- This nut closes the cable gland at the back of a solar inverter's 230 V grid plug. Screwed on, it presses a ring of claws into the cable's jacket and pushes that ring against a rubber seal.
- Take the tip of the plug's threaded spigot as 0, positive toward the plug.
- Spigot: M17 x 1 outside thread, ending at a shoulder at 10.8. The plug's neck is 21 mm in diameter there.
- Claws, when closed: 11.4 mm across at -3.2, widening at 45° to 12.9 mm at -2.4. 
- Cable: 10 mm, leaving straight through the nut.
- Loads: a 100 N cord pull, and a tightening torque estimated at 3 N·m.
- It stays outdoors in air from -40 to 65 °C and must be flame-retardant.
- One per inverter, 200,000 a year.

Thread, cone and cable hole share one axis, and 200,000 a year pays for a mould that forms all three. PC V0 meets the call for a flame-retardant plastic.

- **Cone:** 45°, from the 11 mm hole to 17 mm, so the claws lie flat on it. It ends 0.4 mm short of the spigot's tip, and the nut therefore tightens on the claws and not on the spigot.
- **Thread:** M17 x 1, overlapping the spigot by 10 mm. The front edge stops 0.8 mm before the plug's shoulder, so this gap stays open over the 0.4 mm of tightening that is left.
- **Wall:** about 1.9 mm at the thread's inner end. A torque of 3 N·m pulls with roughly 3000 / (0.2 x 17) = 880 N, or 880 / 110 = 8 MPa over that section. The cord pull adds under 1 MPa.
- **Tail:** the outside narrows from 20.8 to 13.5 mm over the last 6 mm. A straight outside would leave 5 mm of plastic round the cable hole, which would sink and cool slowly.
- **Hole:** 0.5 mm clear of the cable all round.
- **Grip:** six ribs, 1.2 mm wide and 1.5 mm high, along the outside from 1 to 10, for a socket that is slotted to pass the cable. On a smooth 21 mm outside, 3 N·m takes 3000 / 10.5 = 286 N of friction, which is more than fingers can hold, and a spanner finds no flats. One rib may stand in the socket's slot; the other five share 3000 / 11.25 = 267 N, or 53 N each. With their draft they average 1.1 mm in width, so this bends their roots with 53 x 0.75 / (9 x 1.1² / 6) = 22 MPa, and PC yields at about 60 MPa.

CAD program (build123d, mm):

```python
"""AC gland nut. Its tail ends at z = 0, 7 mm behind the spigot's tip; z points toward the plug."""

from math import radians, tan
from build123d import *

DRAFT = 1.5
BORE_DRAFT = 0.6
AC_CABLE = 10
SEAM = 0.4
PLUG_D = 21
AC_NUT = 17
AC_NUT_CONE = 6
AC_NUT_TAIL = 13.5
AC_THREAD = 17
AC_SPIGOT = 7
AC_CONE = AC_SPIGOT - SEAM - (AC_THREAD - AC_CABLE - 1) / 2  # where the nut's 45 degree cone begins
NUT_RIBS = 6
NUT_RIB_WIDTH = 1.2
NUT_RIB_HIGH = 1.5
NUT_RIB_LENGTH = 9


def lean(length, angle=DRAFT):
    return length * tan(radians(angle))


def taper(length, angle=BORE_DRAFT):
    """What a drafted diameter gains over that length."""
    return 2 * lean(length, angle)


def rounded(*corners):
    """A polygon; a corner's third number is its radius."""
    with BuildSketch() as outline:
        Polygon(*[corner[:2] for corner in corners], align=None)
        for u, v, *radius in corners:
            if any(radius):
                fillet(outline.vertices().sort_by_distance((u, v, 0))[0], *radius)
    return outline.sketch


def turned(*profile):
    """A body of revolution about z, from corners (diameter, z) or (diameter, z, radius)."""
    with BuildPart() as body:
        with BuildSketch(Plane.XZ):
            add(rounded(*[(d / 2, *rest) for d, *rest in profile]))
        revolve(axis=Axis.Z)
    return body.part


hole = AC_CABLE + 1
with BuildPart() as nut:
    add(turned((hole, 0), (AC_NUT_TAIL, 0), (PLUG_D - taper(AC_NUT - AC_NUT_CONE), AC_NUT_CONE), (PLUG_D, AC_NUT), (AC_THREAD, AC_NUT),
               (AC_THREAD, AC_SPIGOT - SEAM), (hole, AC_CONE)))
    fillet(nut.edges().filter_by(GeomType.CIRCLE).filter_by_position(Axis.Z, AC_NUT_CONE, AC_NUT_CONE + 0.1), 4)
    # Ribs for a slotted socket; half of each sketched bar lies sunk in the wall
    with BuildSketch(Plane.XY.offset(AC_NUT)):
        with PolarLocations(PLUG_D / 2, NUT_RIBS):
            Rectangle(2 * NUT_RIB_HIGH, NUT_RIB_WIDTH)
    extrude(amount=-NUT_RIB_LENGTH, taper=BORE_DRAFT)

result = nut.part
```
